A small worm shaft lies above the top plate of a model's gearbox and needs a bearing at its front end. Take the plate's top face and the vertical axis at its centre as datum, with x to the side and y to the rear. The shaft's 2.95 mm journal passes x = 13.25, y = −12 at a height of 9.4 mm and rises 4.5 degrees toward the front. Its 4.5 mm shoulder bears forward against an upright face at y = −12, with up to 6 N. The plate is a hexagon 50 mm across flats, with flats at front and rear. A 21 mm wheel turns on the centre axis, and other parts sweep 20 mm above the plate. Number needed: 200 a year, for indoor use.

The shoulder needs a flat face at y = −12 and the journal a short bearing, so a folded angle is enough. I cut it by laser from 1.21 mm brass sheet, which runs against steel with a drop of oil, and bend it once at 1 mm inside radius. It is 11.5 mm wide. Six newtons at 9.4 mm height give 56 N·mm, or 20 MPa at the bend.

The foot turns forward, away from the wheel, and takes two M2 screws 5.4 mm apart in 2.2 mm holes, which leave a little room to line up the shaft. Its outer corner is cut off, as it would otherwise end 0.3 mm from the hexagon's slanted edge. The upright stops 3.2 mm above the shaft's centre, well under the moving parts. The 3 mm bearing is reamed after bending, along the 4.5 degree slope, so the fold's error does not reach it.

The part in CadQuery (millimetres):

```python
"""Front bracket."""

from math import acos, cos, degrees, radians, sin, tan
import cadquery as cq

BRASS = 1.21
BEND_R = 1
MODULE = 0.5
SLEEVE_TEETH, LAY_TEETH = 40, 36
PINION_TEETH = 20
IDLER_TEETH = 24
LAY_WORM_D = 6.5  # pitch diameter
RISE = 4.5
SHAFT_DROP = 14
LAY_X = (SLEEVE_TEETH * MODULE + LAY_WORM_D) / 2
LAY_APART = (PINION_TEETH + 2 * IDLER_TEETH + LAY_TEETH) * MODULE / 2
LAY_ANGLE = degrees(acos(LAY_X / LAY_APART))
LAY_Y = LAY_APART * sin(radians(LAY_ANGLE))
LAY_FRONT = -12
FOOT_SCREWS = (8.3, 13.7)
FOOT_SCREW_Y = 5


def crossing(y):
    """Where the lay shaft's axis passes the gearbox's plane at y, in the gearbox."""
    rise = radians(RISE)
    return (LAY_X, y, LAY_Y / cos(rise) - SHAFT_DROP - y * tan(rise))


face = LAY_FRONT
pivot, x0, x1, corner = crossing(face), 5.8, 17.3, BEND_R + BRASS
bend = face - corner
foot_end = bend - 5.2
top = pivot[2] + 3.2

# The bent sheet, seen from the side
bracket = (
    cq.Workplane("YZ", origin=(x0, 0, 0))
    .moveTo(foot_end, 0)
    .lineTo(bend, 0)
    .tangentArcPoint((face, corner), relative=False)
    .lineTo(face, top)
    .lineTo(face - BRASS, top)
    .lineTo(face - BRASS, corner)
    .tangentArcPoint((bend, BRASS), relative=False)
    .lineTo(foot_end, BRASS)
    .close()
    .extrude(x1 - x0)
)

# The foot's slanted corner
bracket = bracket.cut(
    cq.Workplane("XY")
    .polyline([(x1, bend - 1.3), (x1 - 2.2, foot_end), (x1, foot_end)])
    .close()
    .extrude(BRASS)
)

# Foot screws
bracket = bracket.cut(
    cq.Workplane("XY")
    .pushPoints([(x, face - FOOT_SCREW_Y) for x in FOOT_SCREWS])
    .circle(2.2 / 2)
    .extrude(BRASS)
)

# Pivot hole, along the lay shaft
along = (0, -cos(radians(RISE)), sin(radians(RISE)))
bracket = bracket.cut(
    cq.Workplane(cq.Plane(origin=crossing(face + 3), xDir=(1, 0, 0), normal=along))
    .circle(3 / 2)
    .extrude(6)
)

result = bracket
```
